Where a water lance passes through the middle of a cross brace, this fitting joins the two. From its centre, two 16 mm brace tubes run left and right, their ends starting 13 mm out; legs support them 198 mm from the centre. The lance's 20 mm sleeve crosses at a right angle and must be gripped firmly yet come out for service. The worst load is 126 N downward from a hanging hose, besides 35 N of jet recoil along the sleeve. Spray wets it all day. The product uses two, so 120 are made a year.

Two tube directions in one small body would take several set-ups to mill, and 120 a year do not repay a mould. It is powder-printed in PA12.

The sleeve runs through a collar 38 mm long with a 20.35 mm bore. A 2.5 mm slit on top and an M3 screw through two ears close it, so the lance can be taken out. The collar's wall is 2.6 mm.

The brace tubes are bonded 25 mm deep into sockets at each side, 76 mm over both. Each half of the brace carries 63 N. At the tube's inner end this bends the nylon with 63 N × 185 mm = 11.7 N m. A ring of 21 × 16.35 mm has a modulus of 575 mm³, giving 20 MPa, under half of what printed PA12 breaks at. The slit collar relies on the clamped sleeve to pass this bending on; that needs a load test.

The model, in CadQuery:

```python
"""Lance cross. Half braces along x, the lance's sleeve along y."""

import cadquery as cq

CLEAR = {3: 3.4, 4: 4.5, 5: 5.5}  # clearance holes
LEAD_IN = 0.5
LEG_D = 20
BRACE_D = 16
BRACE_FROM = 13
FIT_PLAY, FIT_D, SOCKET_D, EAR, EAR_SLIT, EAR_AT = 0.35, 25.5, 21, (11, 10), 2.5, 15.5
CROSS_SIZE = (76, 38)

# A collar about y with ears on +z, before it is bored and slit.
ears = (
    cq.Workplane("YZ")
    .polyline([
        (-EAR[1] / 2 - 3, LEG_D / 2),
        (-EAR[1] / 2, EAR_AT + EAR[1] / 2 - 1),
        (EAR[1] / 2, EAR_AT + EAR[1] / 2 - 1),
        (EAR[1] / 2 + 3, LEG_D / 2),
    ])
    .close()
    .extrude(EAR[0] / 2, both=True)
    .edges("|X and >Z")
    .fillet(3)
)
ring = cq.Workplane("XZ").circle(FIT_D / 2).extrude(CROSS_SIZE[1] / 2, both=True).union(ears)

sockets = cq.Workplane("YZ").circle(SOCKET_D / 2).extrude(CROSS_SIZE[0] / 2, both=True)
cross = ring.union(sockets)

# The room for the tubes, with a lead-in at each open end.
for side in (">X", "<X"):
    cross = (
        cross.faces(side)
        .workplane(origin=(0, 0, 0))
        .hole(BRACE_D + FIT_PLAY, CROSS_SIZE[0] / 2 - BRACE_FROM)
    )
cross = cross.faces(">Y").workplane(origin=(0, 0, 0)).hole(LEG_D + FIT_PLAY)
for side in (">X", "<X", ">Y", "<Y"):
    cross = cross.faces(side).edges(cq.selectors.RadiusNthSelector(0)).chamfer(LEAD_IN)

slit = cq.Workplane("XY").box(EAR_SLIT, CROSS_SIZE[1], FIT_D, centered=(True, True, False))
screw = cq.Workplane("YZ").center(0, EAR_AT).circle(CLEAR[3] / 2).extrude(FIT_D / 2, both=True)

result = cross.cut(slit).cut(screw)
```
